A tilting prosthetic wrist has a gap in front where a shirt cuff could be caught. We want a small cover that closes the corners of the aluminium neck there and turns with it.

Measure from the tilt axis: x along it, y backward, z up. The neck is 30 mm wide with its front face at y = -9.5. Its middle, 16 mm wide, stands forward to y = -10.5. Round pivot bosses of 4 mm radius stick out at its sides to x = ±16. Two tapped M1.6 holes wait in the front face at x = ±12, z = -4.6; the screws are 6 mm long with 3 mm heads.

The hinge's leaves swing past at x = ±16.2. Above the neck, each leaf also has a flange that reaches inward to x = ±8.5; at full tilt its front lower edge comes down to y = -8.8, z = -2.1. An apron above sweeps down in front as the hand tilts; its lower edge runs on a radius of 14 mm, down to 26° below the horizontal. The adapter's top, at z = -7.5, turns underneath. The cover carries no load beyond fingers and cloth. We need 100 a year.

With almost no load and awkward clearances on every side, this is a job for powder-printed PA12.

The shoe is 31.4 mm wide, which leaves 0.5 mm to each leaf. Its face stands at y = -12.2, inside the apron's sweep, and its foot ends 0.3 mm above the adapter. The front vertical edges are rounded to 1.5 mm so that cloth slides over them.

Two blocks, 2.7 mm thick, cover the neck's front on either side. The screw heads sink into them and keep 1.1 mm of nylon underneath. A thin bridge joins the blocks across the top, over a 17 mm wide window that leaves the neck's forward middle free.

Wings only 0.7 mm thick wrap round the neck's corners. They end at y = -4.5, half a millimetre short of the pivot bosses, and their tops stay at z = -2.5, just under the dipping flanges. They are the delicate feature of the part, but the neck backs them.

Powder printing holds about ±0.3 mm on a width like this. A pocket 0.2 mm wider than the neck could still come out 0.1 mm too tight, and a shoe 32 mm wide could come out at 32.3 mm and touch a leaf if it sat to one side. So the pocket has the neck's own 30 mm, and the wings centre the shoe by their spring. In the tightest pocket each wing has to give 0.15 mm. Its end bends that far under a few newtons, but its root can't bend: there the two blocks move apart on the thin bridge, as the screws draw the shoe home. If the bridge only stretches, 0.3 mm on its 17 mm is 1.8%, or 30 MPa at a modulus of 1700 MPa, and printed PA12 bears over 40 MPa. In the loosest pocket the shoe can sit 0.15 mm to one side. Either way no wing reaches past x = ±16, where the pivot bosses stop a leaf that drifts sideways, so the wings need no filing. The price is a gap of 0.5 mm at each leaf instead of 0.2 mm; the bare neck would leave 1.2 mm.

CAD program (build123d, mm):

```python
"""Neck shoe. Covers the neck's front corners, and ends 0.3 above the adapter."""

from build123d import *

NECK_H = 13
EAR_Z = -5.5
NECK_GAP = 0.3
SHOE_GAP = 0.5  # to each leaf, for a shoe that is printed wide or sits to one side
NECK_W = 30
NECK_D = 19
NECK_FOOT = NECK_GAP - NECK_H - EAR_Z
CORE_W = 16
CORE_D = 21
EAR_IN = 16.2
SHOE_Y, SHOE_TOP, SHOE_WINDOW, SHOE_WING_Y = -12.2, -1.2, (17, -2.5), -4.5  # face and top of the shoe, width and top of its window, end of its wings
FACE_SCREW_D = 1.6
FACE_HEAD_ROOM = 3.5
SHOE_SCREW = (12, -10.6, -4.6)
CLEAR = {1.6: 2, 2: 2.4, 2.5: 2.9, 3: 3.4}
CUT = Mode.SUBTRACT


def rod(d, start, end, mode=Mode.ADD):
    way = Vector(end) - Vector(start)
    add(Solid.make_cylinder(d / 2, way.length, Plane(origin=start, z_dir=way)), mode=mode)


def block(xs, ys, zs, mode=Mode.ADD):
    add(Solid.make_box(xs[1] - xs[0], ys[1] - ys[0], zs[1] - zs[0], Plane(origin=(xs[0], ys[0], zs[0]))), mode=mode)


half, (x, seat, z), window = EAR_IN - SHOE_GAP, SHOE_SCREW, SHOE_WINDOW[0] / 2
with BuildPart() as shoe:
    block((-half, half), (SHOE_Y, SHOE_WING_Y), (NECK_FOOT, SHOE_TOP))
    fillet(shoe.edges().filter_by(Axis.Z).group_by(Axis.Y)[0], 1.5)
    block((-half, half), (-NECK_D / 2, 0), (SHOE_WINDOW[1], SHOE_TOP), CUT)
    for w, d in ((NECK_W, NECK_D), (CORE_W + 0.4, CORE_D + 0.4)):  # the wings spring on the neck and centre the shoe
        Box(w, d, 2 * NECK_H, mode=CUT)
    block((-window, window), (SHOE_Y, 0), (NECK_FOOT, SHOE_WINDOW[1]), CUT)
    for s in (-1, 1):
        rod(CLEAR[FACE_SCREW_D], (s * x, SHOE_Y, z), (s * x, 0, z), CUT)
        rod(FACE_HEAD_ROOM, (s * x, SHOE_Y, z), (s * x, seat, z), CUT)

result = shoe.part
```
